Under a vacuum gripper's housing, 65 loose valve balls need a floor that lets air through.

- Housing underside: 400 x 130 mm, flat. Datum: its centre, x along.
- Ball pockets: 6.6 mm, opening to 7.2 at the mouth. There are 22 at y = ±45 and 21 at y = 0, all at 16 mm pitch.
- Balls: 6 mm steel, 0.9 g. At rest their centres lie about 2.2 mm above the underside.
- Air must pass a resting ball more easily than it passes the 5.9 mm2 gap round the ball in its pocket.
- Below lies a foam pad with openings of 8 x 13 mm, the long side across, at the same points. It is peeled off and replaced; this part stays.
- Two 5 mm pins at x = ±172, y = 0 pass through.
- 400 a year, -10 to 60 C.

A plain round hole would be plugged by its own ball. Each opening is therefore a clover: a 4 mm circle with three 3 mm leaves centred on its edge. The ball rests on the three arcs left between the leaves, with its centre 2.24 mm up, and the leaves keep 12 mm2 open beside it. That is twice the gap in the pocket. The leaves reach 3.5 mm from the centre, inside both the pocket's mouth and the foam's opening.

PET sheet of 0.5 mm is stiff enough for 0.9 g balls and gives the pad a smooth surface to peel from. One sheet of 400 x 130 covers the whole underside and is bonded for good, with the adhesive kept clear of the openings so that no ball sticks.

Laser cutting makes all 65 clovers without a punch tool. One pin hole is round, 5.1 mm; the other is a 7 mm slot that takes up differences in length.

CAD program (FreeCAD, mm):

```python
"""Retaining film. Each ball rests in a clover, whose leaves let the air by.

z = 0 is the film's lower face; the housing's underside lies on the upper one, at z = 0.5.
"""

import math

import FreeCAD as App
import Part
from FreeCAD import Vector

length = 400
width = 130
edge_r = 1
row_y = 45
foam_pitch, foam_columns = 16, 22
film_t, clover_d, leaf_d, leaves = 0.5, 4, 3, 3
pin_x = 172
film_pin_hole = 5.1
film_pin_slot = 7
SIDES = (-1, 1)


def staggered(columns, pitch):
    """Suction points in three rows; the middle row has one less."""
    rows = ((-row_y, columns), (0, columns - 1), (row_y, columns))
    return [((i - (n - 1) / 2) * pitch, y) for y, n in rows for i in range(n)]


def polar(r, angle):
    return Vector(r * math.cos(angle), r * math.sin(angle), 0)


def prism(edges):
    return Part.Face(Part.Wire(edges)).extrude(Vector(0, 0, film_t))


foam_points = staggered(foam_columns, foam_pitch)
pin_points = [(s * pin_x, 0) for s in SIDES]

# each leaf is centred on the middle circle and meets it at +-half
clover_r = clover_d / 2
half = 2 * math.asin(leaf_d / 2 / clover_d)
step = 2 * math.pi / leaves
clover_edges = []
for i in range(leaves):
    a = math.pi / 2 + i * step
    start, end = polar(clover_r, a - half), polar(clover_r, a + half)
    following = polar(clover_r, a + step - half)
    clover_edges += [
        Part.Arc(start, polar(clover_r + leaf_d / 2, a), end).toShape(),
        Part.Arc(end, polar(clover_r, a + step / 2), following).toShape(),
    ]
clover = prism(clover_edges)

pin_r = film_pin_hole / 2
hole = Part.makeCylinder(pin_r, film_t, Vector(*pin_points[0], 0))

c = (film_pin_slot - film_pin_hole) / 2
slot = prism([
    Part.LineSegment(Vector(-c, -pin_r, 0), Vector(c, -pin_r, 0)).toShape(),
    Part.Arc(Vector(c, -pin_r, 0), Vector(c + pin_r, 0, 0), Vector(c, pin_r, 0)).toShape(),
    Part.LineSegment(Vector(c, pin_r, 0), Vector(-c, pin_r, 0)).toShape(),
    Part.Arc(Vector(-c, pin_r, 0), Vector(-c - pin_r, 0, 0), Vector(-c, -pin_r, 0)).toShape(),
]).translated(Vector(*pin_points[1], 0))

film = Part.makeBox(length, width, film_t, Vector(-length / 2, -width / 2, 0))
film = film.makeFillet(edge_r, [e for e in film.Edges if e.BoundBox.ZLength > film_t / 2])
film = film.cut([clover.translated(Vector(x, y, 0)) for x, y in foam_points] + [hole, slot])

result = film
Part.show(result)
```
